This part closes the chassis of a warehouse robot and carries its column. 50 a year, dry hall. Millimetres from the robot's middle, x forward, y left.

- Column: M8 at x −50 and 76, y ±72; 5 mm dowels at (−17, ±36). Brings 650 N down with its own weight, 200 N m forward.
- Lift screw at (56, 0): a 35 spigot passes through; M5 at ±19, ±24 around it, dowels at y ±27.
- Walls below, 12.7 thick, centred on y ±159.35: M6 at x −215, −80, 30, 215.
- Spring posts below (−112, ±178), M6.
- A flat deck lies on top; under it there is room for 565 × 445, corners 65. M4 for deck and scanners: (228, 170), (−228, −170), (200 and 256, −170), (−200 and −256, 170). Housing: (−215 and −90, ±81). Computer: (−142, ±58). Hatch, M3: (122 and 269.5, ±90).
- Electronics lift out through x 134–258, y ±121.
- Cables: 16 holes at (−40, 0 and ±50), (228, −177), (−228, 177); a bundle at (−85, ±40).

The column's moment decides the thickness. Over the 126 mm between its screw rows, 200 N m is a pair of 1,590 N forces, or 794 N a screw, and the weight adds about 160 N in front. These 954 N act 81 mm from the nearest wall. If only a strip 74 mm wide at each screw carries them, net of its hole, the stress at 7.94 mm thick is about 99 MPa, well under the 235 MPa of S235.

Steel plate, cut by laser, suits a flat part with this many openings. The small and threaded holes are drilled afterwards in a jig.

The deck must lie flat, so the ten M6 screws into walls and posts are countersunk; their heads need 3.7 mm of the thickness. Each dowel pair gets a round hole on the left and a milled slot on the right that runs along y. The hole places the neighbour and the slot only stops it turning, so small errors in dowel spacing do no harm.

The plate measures 556 × 420 mm with 50 mm corners. A 131 × 248 mm window lets the electronics out, and one of 30 × 90 mm takes the cable bundle.

The model, in CadQuery:

```python
"""Top plate."""

import math
import cadquery as cq


def sin(degrees):
    return math.sin(math.radians(degrees))


def cos(degrees):
    return math.cos(math.radians(degrees))


deck_z = 335
deck_wall = 3
scanners = [(228, -170), (-228, 170)]
top_t = 7.94
wall_t = 12.7
top_z = deck_z - deck_wall
bulkhead_y = 153
rocker_y = 170
rocker_t = 16
spring_x = -112
ports = [(x, y) for x in (-50, 76) for y in (-72, 72)]
rail_y = 36
screw_x = 56
housing_w = 150
fit = 0.02
dowel_float = 1
clear = {2: 2.4, 2.5: 2.9, 3: 3.4, 4: 4.5, 5: 5.5, 6: 6.6, 8: 9}
lead_hole = 16


def circle(pcd, angles):
    return [(pcd / 2 * cos(a), pcd / 2 * sin(a)) for a in angles]


def grid(xs, ys):
    return [(x, y) for x in xs for y in ys]


def both(v):
    return (-v, v)


def window(x0, x1, y0, y1, radius):
    return (
        cq.Workplane("XY", origin=((x0 + x1) / 2, (y0 + y1) / 2, top_z))
        .rect(x1 - x0, y1 - y0)
        .extrude(-top_t)
        .edges("|Z")
        .fillet(radius)
    )


bulkhead_mid = bulkhead_y + wall_t / 2
top_screws = grid((-215, -80, 30, 215), both(bulkhead_mid))
spring_y = rocker_y + rocker_t / 2
unit_sizes = {"Computer": (104, 76, 180)}
computer_at = (-142, 0, 90)
scanner_leads = [(x, y + math.copysign(7, y)) for x, y in scanners]
scanner_screws, deck_screws = [(x + dx, y) for x, y in scanners for dx in both(28)], [(228, 170), (-228, -170)]
housing_screws, housing_window = grid((-215, -90), both(housing_w / 2 + 6)), (-100, -70, -45, 45)
bell_screws = [(screw_x + x, y) for x, y in grid(both(19), both(24))]
mast_leads = grid([-40], (0, -50, 50))
mast_dowel_d, mast_dowels, thrust_dowels = 5, grid([-17], both(rail_y)), grid([screw_x], both(27))  # the first pair places the column, the second the lift screw
hatch_window = (130, 261, -124, 124)
hatch_screws = grid((122, 269.5), both(90))


def ears(name, x=0, y=0, turn=0):
    """The two screws of an electrical unit."""
    return [(x + u, y + v) for u, v in circle(unit_sizes[name][0] + 12, (turn, turn + 180))]


plate = (
    cq.Workplane("XY", origin=(0, 0, top_z))
    .rect(556, 420)
    .extrude(-top_t)
    .edges("|Z")
    .fillet(50)
    .cut(window(*housing_window, 10))
    .cut(window(*hatch_window, 10))
)

plate = plate.pushPoints([(screw_x, 0)]).hole(36)
for right, left in (mast_dowels, thrust_dowels):
    plate = (
        plate.pushPoints([left])
        .hole(mast_dowel_d + fit)
        .pushPoints([right])
        .slot2D(2 * dowel_float + mast_dowel_d + fit, mast_dowel_d + fit, 90)
        .cutBlind(-top_t)
    )

result = (
    plate.pushPoints(mast_leads + scanner_leads)
    .hole(lead_hole)
    .pushPoints(ports)
    .hole(clear[8])
    .pushPoints(bell_screws)
    .hole(clear[5])
    .pushPoints(top_screws + grid([spring_x], both(spring_y)))
    .cskHole(clear[6], 2 * (1.12 * 6 + 0.05), 90)
    .pushPoints(scanner_screws + deck_screws + housing_screws + ears("Computer", *computer_at))
    .hole(4)
    .pushPoints(hatch_screws)
    .hole(3)
)
```
